This cap closes the upper end of an air valve, stops its piston and keeps the piston from turning. Heights are from the valve's middle. The housing has a 27.5 mm bore from 40 to 44.6 mm, then 30 mm, with a circlip's inner face at 47.15 mm. A 3 mm wide notch at the rear reaches 17 mm from the axis; its floor is at 44.85 mm. A 2 mm O-ring of 24 mm bore seals the cap. The piston's top face travels from 24 to 36 mm. It has a 3.6 mm hole, 18 mm deep, 6 mm to the right of the axis, and a 1 mm bleed hole 10.7 mm to the front that must stay open. Air at 8.6 bar pushes the cap outward with about 510 N. Plan for 4,000 a year.

Sealing neck, stop, key and guide pin can all come from one injection moulding in glass-filled nylon, PA6-GF30. That saves a separate pin and its fitting.

The neck is 24.3 mm across, so the O-ring is squeezed from 2 to 1.6 mm, or 20%. The flange above is 29.8 mm across. The neck is cored out to a wall of about 2.4 mm, so that it doesn't sink as it cools.

The ribs of the cross are 22 mm long at their root, so that they end within the neck's wall. If they were as long as the valve's 25 mm bore is wide, their ends would stand about 0.35 mm proud at four places under the O-ring. There the ring would be squeezed to about 1.25 mm, or 37%, and air could leak past the steps.

A cross of ribs about 2 mm thick reaches down to 36 mm and stops the piston. It ends 9 mm from the axis, inside the bleed hole, so air can always reach the piston's end. A 2.7 mm wide key sits in the housing's notch.

The guide pin tapers from 3 to 2.5 mm and reaches down to 19 mm. It is still 5 mm inside the piston at its lowest position, and keeps 1 mm from the bottom of the hole at its highest.

The model, in CadQuery:

```python
"""Top cap, upright; z = 0 is 40 mm above the valve's middle."""

import math

import cadquery as cq

CAP_BORE = 30
GLAND_Z = 40
SEAL_BORE = 27.5
SEAL_H = 4.6
KEY_W = 3
KEY_Y = 15.5
KEY_H = 2
PISTON_L = 60
PISTON_TRAVEL = 12
BLEED_D = 1
BLEED_Y = 10.7
GUIDE_X = 6
GUIDE_D = 3
GUIDE_DEPTH = 18
CAP_T = 4
CROSS_L = 22  # at the root; the ribs end within the neck's wall, clear of the O-ring
CROSS_T = 2.2
GLAND_H = 3
GLAND_D = 24.3


def outline(points):
    """A polygon; a third number rounds that corner."""
    shape = cq.Sketch().polygon([point[:2] for point in points + points[:1]])
    for point in points:
        if len(point) == 3:
            shape = shape.reset().vertices(cq.selectors.NearestToPointSelector(point[:2])).fillet(point[2])
    return shape.reset()


def turned(points):
    """The outline (x, z) revolved."""
    return cq.Workplane("XZ").placeSketch(outline(points)).revolve(360, (0, 0, 0), (0, 1, 0))


def valve_cap():
    """Its gland starts at z = 0; a cross of ribs stops the piston, and leaves the bleed hole free."""
    rim, top, stop = CAP_BORE / 2 - 0.1, GLAND_H + CAP_T, (PISTON_L + PISTON_TRAVEL) / 2 - GLAND_Z
    reach, land = BLEED_Y - 1.5 * BLEED_D, SEAL_BORE / 2 - 0.1
    height = GLAND_H - stop
    narrowing = 2 * height * math.tan(math.radians(1))

    def rib(length, width):
        return (
            cq.Workplane("XY", origin=(0, 0, stop))
            .rect(length - narrowing, width - narrowing)
            .workplane(offset=height)
            .rect(length, width)
            .loft(ruled=True)
        )

    key = (
        cq.Workplane("XY", origin=(0, KEY_Y - KEY_W, top - KEY_H))
        .slot2D(2 * (KEY_W - 0.1) + KEY_W - 0.3, KEY_W - 0.3, 90)
        .extrude(KEY_H)
    )
    return (
        rib(CROSS_L, CROSS_T)
        .union(rib(CROSS_T, CROSS_L))
        .cut(turned([(reach - 0.2, stop), (reach, 0), (rim, 0), (rim, stop)]))
        .union(turned([(0, GLAND_H), (9.6, GLAND_H, 0.8), (9.8, 0), (GLAND_D / 2, 0), (GLAND_D / 2, GLAND_H, 0.3), (land, GLAND_H), (land, SEAL_H),
                       (rim, SEAL_H), (rim, top), (0, top)]))
        .union(key)
    )


guide_l = GUIDE_DEPTH + 6
guide = cq.Solid.makeCone(
    GUIDE_D / 2 - 0.25, GUIDE_D / 2, guide_l, pnt=cq.Vector(GUIDE_X, 0, GLAND_H - guide_l), dir=cq.Vector(0, 0, 1)
)

result = valve_cap().union(cq.Workplane(obj=guide))
```
